This link joins a large robot's shoulder to its elbow, and a spring balancer pulls on it. Datum: the shoulder axis and the robot's middle plane. In mm, x is forward, y left, z toward the elbow.

- Shoulder reducer, on the right: face at y = 50, spigot 290, 18 M16 on a 240 circle.
- Elbow reducer, on the right: axis at z = 1,075, face at y = 245, spigot 240, 16 M16 on a 196 circle.
- Balancer eye: 46 wide, pin 40, centred at x = −200, y = 110; it pulls up to 34 kN.
- Moment: up to 24 kN m at the shoulder, 12.3 kN m at the elbow.
- Rubber stops: the arm strikes two at radius 284 about the shoulder, and carries two at radius 222 about the elbow.
- Cable clamps (M6, 66 apart) and conduit clamps (M8, 98 apart) on the left.
- Each reducer has an 8 mm locating pin in front of its axis, at radius 90 (shoulder) and 70 (elbow), and lets old grease out behind it, at radius 55 and 40.
- The balancer's pin has a flange on the left, held by four M6 on a 58 circle.
- A 6 mm gauge pin sets the zero of each joint, at radius 256 about the shoulder and 206 about the elbow.
- Weld spatter; 2,000 a year.

The two reducer faces lie 195 mm apart sideways, so the link has to step outward as it rises. A cored sand casting in ductile iron makes that offset as one closed box, with bosses and stops cast on.

The box's walls are 14 mm, but a dimple beside the elbow's stop block leaves about 6 mm, and the hub's rim is about 7 mm where it is cut away for the head of the balancer's pin. Near z = 450 the box is about 254 × 178 mm. With its round corners and taper it has a section modulus near 690,000 mm³, so 24 kN m gives about 35 MPa. The section narrows toward the front, which gives the pattern its draft.

Both ends are open on the left, so the M16 screws go in from there through 30 mm webs and a straight tool reaches them. The balancer's eye sits between two ears 48 mm apart. Each takes 17 kN on about 40 × 36 mm of bore, or 12 MPa.

Two slots in the left wall serve as cable ways. They lie near the middle of its depth, where bending stress is low.

The model, in CadQuery:

```python
"""Lower arm."""

import math
import cadquery as cq

FRONT, LEFT, RIGHT, DOWN = (cq.Vector(v) for v in ((1, 0, 0), (0, 1, 0), (0, -1, 0), (0, 0, -1)))
ORIGIN = cq.Vector(0, 0, 0)
PITCH = {3: 0.5, 4: 0.7, 5: 0.8, 6: 1, 8: 1.25, 10: 1.5, 12: 1.75, 16: 2, 20: 2.5}
CLEAR = {3: 3.4, 4: 4.5, 5: 5.5, 6: 6.6, 8: 9, 10: 11, 12: 13.5, 16: 17.5, 20: 24}
SLIP = 0.04
LEAD = 0.8
WIDE_FIT = 0.1
ZERO_PIN = 6
ZERO_SCREWS = 30
DOWEL = 8
DOWEL_DEPTH = 9
BUFFER = (50, 15)


def facing(normal, at=ORIGIN):
    return cq.Plane(at, LEFT - normal * normal.y if abs(normal.x) > 0.01 else FRONT, normal)


def polar(radius, angle):
    return radius * math.cos(math.radians(angle)), radius * math.sin(math.radians(angle))


def ring(normal, at, circle, count, start=None):
    """Points on a bolt circle; half a step off the first axis unless start says otherwise."""
    first = 180 / count if start is None else start
    return [facing(normal, at).toWorldCoords(polar(circle / 2, first + 360 * k / count)) for k in range(count)]


def bolt_ring(normal, at, bolts):
    """bolts: count, thread, circle."""
    return ring(normal, at, bolts[2], bolts[0])


def stop_face(angle, side, y, radius, centre):
    """Where a buffer sits whose face lies on the ray at angle (from up toward the front), and the way that it looks."""
    (z, x), (nz, nx) = polar(radius, angle), polar(1, angle + 90 * side)
    normal = cq.Vector(nx, 0, nz)
    return normal, cq.Vector(centre[0] + x, y, centre[1] + z) - normal * BUFFER[1]


def outline(points):
    """A sketch through points (u, v) or (u, v, corner radius)."""
    corners = [p[:2] for p in points]
    sketch = cq.Sketch().polygon([*corners, corners[0]])
    for u, v, radius in (p for p in points if len(p) > 2):
        sketch.vertices(cq.selectors.NearestToPointSelector((u, v, 0))).fillet(radius).reset()
    return sketch


def disc(u, v, d):
    return cq.Sketch().push([(u, v)]).circle(d / 2).reset()


def oblong(u, v, width, height, radius):
    """A rectangle with round corners."""
    return cq.Sketch().push([(u, v)]).rect(width, height).reset().vertices().fillet(radius).reset()


def sector(inner, outer, first, last, radius=8):
    """A block between two rays; angles run from up toward the front."""
    corners = ((inner, first), (outer, first), (outer, (first + last) / 2), (outer, last), (inner, last), (inner, (first + last) / 2))
    return outline([(polar(r, a)[1], polar(r, a)[0], radius) for r, a in corners])


def slab(sketch, start, end, edge=0):
    """Extrudes a sketch along y, and rounds the edges of its ends."""
    block = cq.Workplane("XZ", origin=(0, start, 0)).placeSketch(sketch).extrude(start - end)
    return block.faces("|Y").edges().fillet(edge) if edge else block


def spun(normal, at, profile):
    """Revolves a profile of (radius, height) about normal."""
    plane = facing(normal, at)
    section = cq.Workplane(cq.Plane(at, plane.xDir, plane.yDir * -1)).placeSketch(outline(profile))
    return section.revolve(360, (0, 0, 0), (0, 1, 0))


def boss(normal, at, d, height):
    """A cast boss whose top lies at at."""
    return spun(normal, at, [(0, 0), (d / 2, 0), (d / 2 + height / 8, -height), (0, -height)])


def blend(body, feature, radius):
    """Joins a feature to the body, with a fillet where they meet."""
    shape = feature.val()
    old_edges = cq.Compound.makeCompound(body.edges().vals() + feature.edges().vals())

    def is_new(edge):
        middle = cq.Vertex.makeVertex(*edge.positionAt(0.5).toTuple())
        return shape.distance(middle) < 0.01 < old_edges.distance(middle)

    return body.union(feature).edges().filter(is_new).fillet(radius)


def drill(normal, points, profile):
    """Like holes, drilled into the face that looks along normal."""
    tool = spun(normal, ORIGIN, profile).val()
    return cq.Compound.makeCompound([tool.moved(cq.Location(cq.Vector(p))) for p in points])


def drilled(normal, points, d, depth):
    """Holes with a flat end: through holes, and counterbores."""
    return drill(normal, points, [(0, 0), (d / 2, 0), (d / 2, -depth), (0, -depth)])


def blind(normal, points, d, depth, core, deep):
    """Finished to d as far as depth; the drill's full diameter, core, goes as far as deep."""
    r, core = d / 2, core / 2
    tip = -deep - core * math.tan(math.radians(20))
    return drill(normal, points, [(0, 0), (r, 0), (r, -depth), (core, -depth), (core, -deep), (0, tip)])


def tapped(normal, points, size, depth, pitch=0):
    pitch = pitch or PITCH[size]
    return blind(normal, points, size, depth, round(size - pitch + 0.01, 1), depth + 2 * pitch)


def reamed(normal, points, d, depth):
    return blind(normal, points, d, depth, round(d - 0.2, 1), depth + 1)


def bore(normal, at, d, depth):
    """A round seat with a flat floor."""
    r = d / 2
    return spun(normal, at, [(0, 0), (r + LEAD, 0), (r, -LEAD), (r, -depth), (0, -depth)])


def output_seat(reducer, normal, at, pilot):
    """Pilot bore and dowel hole for the carrier of a reducer, whose face lies at at."""
    return [bore(normal, cq.Vector(at) + normal * pilot, reducer["output"] + WIDE_FIT, pilot),
            reamed(normal, ring(normal, at, reducer["dowel_circle"], 1, 0), DOWEL, DOWEL_DEPTH)]


def grease_port(normal, at, depth):
    return [drilled(normal, [at], 18, 1), drilled(normal, [at], 6, depth), tapped(normal, [cq.Vector(at) - normal], 10, 9, pitch=1)]


def zero_screws(normal, at, turn):
    return tapped(normal, ring(normal, at, ZERO_SCREWS, 2, turn), 4, 8)


LOWER_ARM = 1075
# outlet: radius at which old grease leaves the output face, opposite the dowel
J2_REDUCER = dict(output=290, length=100, output_bolts=(18, 16, 240), dowel_circle=180, outlet=55)
J3_REDUCER = dict(output=240, length=80, output_bolts=(16, 16, 196), dowel_circle=140, outlet=40)
CLAMP_SCREWS, SADDLE_SCREWS = (-33, 33), (-49, 49)
J2_CASE_Y = -50
J2_LUG = (5, 52)
J2_ZERO_R = 256
J2_ZERO_ANGLE = 11
J2_ZERO_Z, J2_ZERO_X = polar(J2_ZERO_R, J2_ZERO_ANGLE)
J2_OUTPUT_Y = J2_CASE_Y + J2_REDUCER["length"]
J3_CASE_Y = 165
J3_OUTPUT_Y = J3_CASE_Y + J3_REDUCER["length"]
CRANK, ARM_WALL, HUB_WEB, ARM_PARTING = 200, 14, 30, -18
ARM_ROWS = [(-20, -140, 152, 74, 228), (100, -116, 178, 68, 233), (220, -74, 198, 64, 242), (350, -46, 212, 74, 260), (490, -40, 214, 108, 282), (630, -41, 213, 152, 299),
            (770, -50, 209, 194, 308), (890, -76, 199, 214, 310), (1000, -118, 182, 218, 308), (1100, -140, 166, 219, 306)]  # z, rear, front, right, left
ARM_ROOM, HUB_DRUM, HEAD_DRUM = ARM_ROWS[1:-1], 356, 326
ARM_HUB = [(0, 42), (156, 42), (156, 138, 10), (182, 152, 10), (180, 246, 16), (0, 246)]
HUB_RECESS = [(0, 82), (138, 82, 3), (140, 150), (151, 170), (153, 330), (0, 330)]
ARM_HEAD = [(150, 212), (171, 212, 4), (169, 314, 16), (0, 314), (0, 237), (148, 237)]
HEAD_RECESS = [(0, 277), (118, 277, 3), (138, 316), (138, 330), (0, 330)]
ARM_EAR, EAR_Y = [(-140, -75), (-243, -44, 42), (-243, 44, 42), (-110, 105)], ((50, 86), (134, 172))
EAR_BOSS = (56, 3)  # on the inner face of each ear, for the collars of the eye's bushes
ARM_LUG_R, ARM_LUG_Y, ARM_POCKET = (240, 332), -16, (16, 35)
ARM_GATE = (ARM_PARTING + 15, 196, -185)  # the pad where the casting is fed
ARM_SLOTS = [(85, z, 76, 150) for z in (450, 660)]  # cable ways in the left wall
ARM_CLAMPS = [(85, 264, 290), (85, 318, 810)]
ARM_POSTS = [(10, 345, 540), (10, 365, 870)]
J3_STOP_R, J3_LUG, J3_STOP_Y = 222, 12, 176
J3_BUFFERS = [stop_face(180 + side * (J3_LUG + 4), side, J3_STOP_Y, J3_STOP_R, (0, LOWER_ARM)) for side in (1, -1)]
ROD_PIN_BOLTS = (4, 6, 58)
J3_ZERO_R, J3_BLOCK_Y = 206, J3_STOP_Y - 27
ARM_ZEROS = [(RIGHT, cq.Vector(J2_ZERO_X, ARM_LUG_Y, J2_ZERO_Z), -J2_ZERO_ANGLE), (RIGHT, cq.Vector(0, J3_BLOCK_Y, LOWER_ARM - J3_ZERO_R), 180)]
ARM_LUG_TAPS, ARM_HEAD_TAPS = [(x, ARM_LUG_Y, z) for z, x in (polar(314, a) for a in (20, 30))], [(63, 200, 804), (120, 203, 817), (178, 210, 850)]
ARM_DIMPLE, ARM_DIMPLE_Y = [(38, 808, 8), (132, 832, 6), (44, 870, 6)], 213
ARM_DRAINS = [(LEFT, (-reducer["outlet"], recess[0][1], z)) for reducer, recess, z in ((J2_REDUCER, HUB_RECESS, 0), (J3_REDUCER, HEAD_RECESS, LOWER_ARM))]
ARM_CUTS = [
    *output_seat(J2_REDUCER, RIGHT, (0, J2_OUTPUT_Y, 0), 8), *output_seat(J3_REDUCER, RIGHT, (0, J3_OUTPUT_Y, LOWER_ARM), 8),
    *(cut for reducer, y, z in ((J2_REDUCER, J2_OUTPUT_Y, 0), (J3_REDUCER, J3_OUTPUT_Y, LOWER_ARM)) for cut in (
        drilled(RIGHT, bolt_ring(RIGHT, (0, y, z), reducer["output_bolts"]), CLEAR[16], HUB_WEB + 2),
        drilled(LEFT, bolt_ring(LEFT, (0, y + HUB_WEB + 2, z), reducer["output_bolts"]), 28, 2))),
    *(bore(way, (-CRANK, y, 0), 40 + SLIP / 2, 39) for way, y in ((RIGHT, EAR_Y[0][0]), (LEFT, EAR_Y[1][1]))),
    *(cut for mark in ARM_ZEROS for cut in (zero_screws(*mark), reamed(RIGHT, [mark[1]], ZERO_PIN, 12))),
    tapped(RIGHT, ARM_LUG_TAPS, 6, 12), drilled(RIGHT, ARM_HEAD_TAPS, 6, 19),
    tapped(LEFT, bolt_ring(LEFT, (-CRANK, EAR_Y[1][1], 0), ROD_PIN_BOLTS), 6, 14),
    *(tapped(LEFT, [cq.Vector(at) + FRONT * s for s in CLAMP_SCREWS], 6, 12) for at in ARM_CLAMPS),
    *(tapped(LEFT, [cq.Vector(at) + FRONT * s for s in SADDLE_SCREWS], 8, 16) for at in ARM_POSTS),
    *(tapped(normal, [at], 10, 18) for normal, at in J3_BUFFERS), *(cut for port in ARM_DRAINS for cut in grease_port(*port, HUB_WEB - 2))]


def arm_section(z, rear, front, right, left, wall=0):
    """The lower arm's section: it narrows toward the front, for draft."""
    rear, front, right, left, lean = rear + wall, front - wall, right + wall, left - wall, 5
    corners = [(rear, right, 30 - wall), (front, right + lean, 22 - wall), (front, left - lean, 30 - wall), (rear, left, 30 - wall)]
    face = cq.Face.makeFromWires(cq.Wire.makePolygon([cq.Vector(u, v, 0) for u, v, _ in corners], close=True))
    for u, v, radius in corners:
        corner = min(face.Vertices(), key=lambda vertex: (vertex.Center() - cq.Vector(u, v, 0)).Length)
        face = face.fillet2D(radius, [corner])
    return face.outerWire().moved(cq.Location(cq.Vector(0, 0, z)))


def lower_arm_casting():
    head = (0, 0, LOWER_ARM)
    arm = cq.Workplane(obj=cq.Solid.makeLoft([arm_section(*row) for row in ARM_ROWS]))
    arm = arm.union(spun(LEFT, ORIGIN, ARM_HUB))
    arm = arm.union(spun(LEFT, head, ARM_HEAD))
    arm = arm.union(boss(DOWN, ARM_GATE, 64, 10))
    for way, outer, inner in ((LEFT, *EAR_Y[0]), (RIGHT, *EAR_Y[1][::-1])):
        arm = arm.union(slab(outline(ARM_EAR), *sorted((outer, inner - way.y * EAR_BOSS[1])), 3))
        arm = arm.union(boss(way, (-CRANK, inner, 0), EAR_BOSS[0], EAR_BOSS[1] + 1))
    arm = arm.cut(slab(disc(-CRANK, 0, 82), EAR_Y[1][1], 260))
    arm = arm.cut(slab(disc(-CRANK, 0, 32), EAR_Y[0][0], EAR_Y[1][1]))

    # the lug that meets the buffers of J2, and the block that carries those of J3
    arm = blend(arm, slab(sector(*ARM_LUG_R, *J2_LUG), ARM_LUG_Y, 110, 5), 8)
    arm = arm.cut(slab(sector(ARM_LUG_R[0] - 20, ARM_LUG_R[1] - 26, *ARM_POCKET), ARM_LUG_Y - 10, 48, 5))
    corners = [at + normal.cross(LEFT) * s for normal, at in J3_BUFFERS for s in (-30, 30)]
    stop_block = outline([(p.x, p.z, 5) for p in corners])
    arm = blend(arm, slab(stop_block, J3_BLOCK_Y, 260, 3), 6)
    for x, y, z in ARM_CLAMPS:
        arm = blend(arm, slab(oblong(x, z, 92, 36, 8), y - 30, y), 5)
    for x, y, z in ARM_POSTS:
        arm = blend(arm, slab(oblong(x, z, 122, 30, 10), 270, y), 8)

    room = cq.Workplane(obj=cq.Solid.makeLoft([arm_section(*row, ARM_WALL) for row in ARM_ROOM]))
    room = room.cut(slab(disc(0, 0, HUB_DRUM), 0, 400)).cut(slab(disc(0, LOWER_ARM, HEAD_DRUM), 0, 400))
    arm = arm.cut(room)
    for x, z, width, height in ARM_SLOTS:
        arm = arm.cut(slab(oblong(x, z, width, height, 36), 235, 340))
    # the dimple ends at the stop block, whose buffer needs the whole face
    dimple = slab(outline(ARM_DIMPLE), J3_BLOCK_Y, ARM_DIMPLE_Y).cut(slab(stop_block, J3_BLOCK_Y, ARM_DIMPLE_Y))
    arm = arm.cut(dimple)
    arm = arm.cut(spun(LEFT, ORIGIN, HUB_RECESS))
    arm = arm.cut(spun(LEFT, head, HEAD_RECESS))
    arm = arm.cut(slab(disc(0, LOWER_ARM, 298), 205, 237))
    arm = arm.cut(slab(disc(0, 0, 150), 30, J2_OUTPUT_Y + 4))
    return arm.cut(slab(disc(0, LOWER_ARM, 110), 230, J3_OUTPUT_Y + 4))


part = lower_arm_casting()
for cut in ARM_CUTS:
    part = part.cut(cut)

result = part
```
